A toothed return pulley needs a rim on each side to keep its belt from walking off; design one rim. Measured from the belt's middle plane, the belt's edge is at 20 mm, the pulley's side face at 22 mm and the fixed fork beside it at 28 mm. The pulley's teeth reach 139.8 mm in diameter, and the belt stands 5.3 mm above them. A spigot on the pulley, 95.8 mm in diameter and 4 mm long, is there to centre the rim.

The belt may push sideways with 220 N. It turns at up to 270 rpm in wood dust. The rim must come off, because the tooth cutter runs out at both sides. There are eight in a machine, 96 a year.

There are 6 mm between pulley and fork, so the rim is 4 mm thick and leaves 2 mm of running clearance. Nothing may stand proud, so six countersunk M4 screws on a 112 mm circle hold it.

The outside diameter is 150 mm, 5.1 mm above the teeth, which covers nearly the whole belt edge. The outer 4 mm of the belt side is bevelled back by 1 mm, about 14 degrees, to lead a straying belt in rather than scrape its edge. The 96 mm bore fits the spigot with 0.2 mm of play.

A push of 220 N at the rim levers on the nearest screw. Taken all on one, with 24 mm from bore to belt and 8 mm from bore to screw, that is 660 N, which an M4 carries.

It is turned from 6061-T6 tube, with face, bevel and bore in one chucking, then drilled. Hard anodising resists the rubbing belt and the dust.

The model, in build123d:

```python
"""Idler flange. The side toward the belt lies on z = 0."""

from build123d import *

IDLER_FLANGE = (150, 4)
IDLER_LEAD_IN = (4, 1)
IDLER_FLANGE_BORE, IDLER_CHAMFER = 96, 0.5
IDLER_SCREW_R = 56
IDLER_SCREW_COUNT = 6
IDLER_COUNTERSINK = 9
CLEAR = {4: 4.5, 5: 5.5, 6: 6.6, 8: 9, 10: 11, 12: 13.5, 14: 15.5, 16: 17.5, 20: 22}


def outline(points):
    with BuildSketch() as sketch:
        with BuildLine():
            Polyline(*points, close=True)
        make_face()
    return sketch.sketch


def turned(profile):
    """A round piece about z, from its half section (radius, z)."""
    with BuildPart() as piece:
        revolve(Plane.XZ * outline(profile), Axis.Z)
    return piece.part


IDLER_SCREWS = [(place.position.X, place.position.Y) for place in PolarLocations(IDLER_SCREW_R, IDLER_SCREW_COUNT)]

(d, t), (high, deep), r, c = IDLER_FLANGE, IDLER_LEAD_IN, IDLER_FLANGE_BORE / 2, IDLER_CHAMFER
with BuildPart() as flange:
    add(turned([(r, c), (r + c, 0), (d / 2 - high, 0), (d / 2, deep), (d / 2, t - c), (d / 2 - c, t), (r, t)]))
    with Locations(*[(x, y, t) for x, y in IDLER_SCREWS]):
        CounterSinkHole(CLEAR[4] / 2, IDLER_COUNTERSINK / 2, counter_sink_angle=90)

result = flange.part
```
